Twelve magnets in a small motor's rotor need a ring behind them that holds them and closes their magnetic circuit. Measure heights from the ring's lower end.

- Magnets: alternating north and south, 24 degrees wide each, from radius 6.7 to 7.98 mm, between heights of 0.6 and 7.2 mm. Each weighs 0.19 g. Expect a field of about 1 T at their inner faces.
- Cap above: its rim, 17.6 mm across, rests on the ring at 8.1 mm, and its 15.98 mm spigot reaches 1.7 mm down inside, the last 0.8 mm as teeth between the magnets.
- End ring below: a 15.96 mm spigot, 0.6 mm high.

The rotor spins at up to 37,700 rpm in dusty and sometimes damp air, and has to run true. Every gram is lifted in flight. Yearly need: 12,000.

The circuit needs iron, so the ring is mild steel; aluminium would hold the magnets but carry no flux.

The wall is 0.8 mm, from a 16 mm bore to 17.6 mm outside, flush with the cap. Half of each magnet's flux passes along it: 1 T × 2.8 mm / 2 / 0.8 mm = 1.75 T. Mild steel saturates at about 2 T, so a thinner wall would waste magnet and a much thicker one only adds weight.

Strength is no problem. At full speed each magnet pulls outward with about 22 N, which makes a hoop force of 42 N, or 8 MPa over the magnets' height. The ring's own mass adds about 9 MPa.

The ring is turned from tube, which wastes little and keeps bore and outside true to each other. Both ends of the bore have 0.15 mm chamfers to lead the spigots in. The steel is blackened, but that alone hardly stops rust in damp air. Oil would not stay on: at full speed the outside flings it off with 14,000 times its weight. The outside therefore gets a thin coat of clear lacquer once the magnets, cap and end ring are glued in; before that, lacquer in the bore would spoil the bond. The magnets' glue is spread right round the bore, so that it covers the steel between them too. The rotor is balanced when the lacquer is dry.

The part in build123d (millimetres):

```python
"""Flux ring."""

from build123d import *

CAN_D = 17.6
CAN_BORE = 16
CAN_H = 8.1


def rounded(corners):
    """A face through (u, v, radius) corners."""
    with BuildSketch(mode=Mode.PRIVATE) as sketch:
        with BuildLine():
            Polyline(*[c[:2] for c in corners], close=True)
        make_face()
        for u, v, r in corners:
            if r:
                fillet(sketch.vertices().sort_by_distance((u, v, 0))[0], r)
    face = sketch.face()
    return face if face.normal_at().Z > 0 else -face


def turned(points, mode=Mode.ADD):
    """Revolves an (r, z) outline about z."""
    with BuildSketch(Plane.XZ) as sketch:
        add(rounded([(*p, 0)[:3] for p in points]))
    revolve(sketch.sketch, Axis.Z, mode=mode)


with BuildPart() as ring:
    r, bore = CAN_D / 2, CAN_BORE / 2
    turned([(r, 0), (r, CAN_H), (bore + 0.15, CAN_H), (bore, CAN_H - 0.15), (bore, 0.15), (bore + 0.15, 0)])

result = ring.part
```
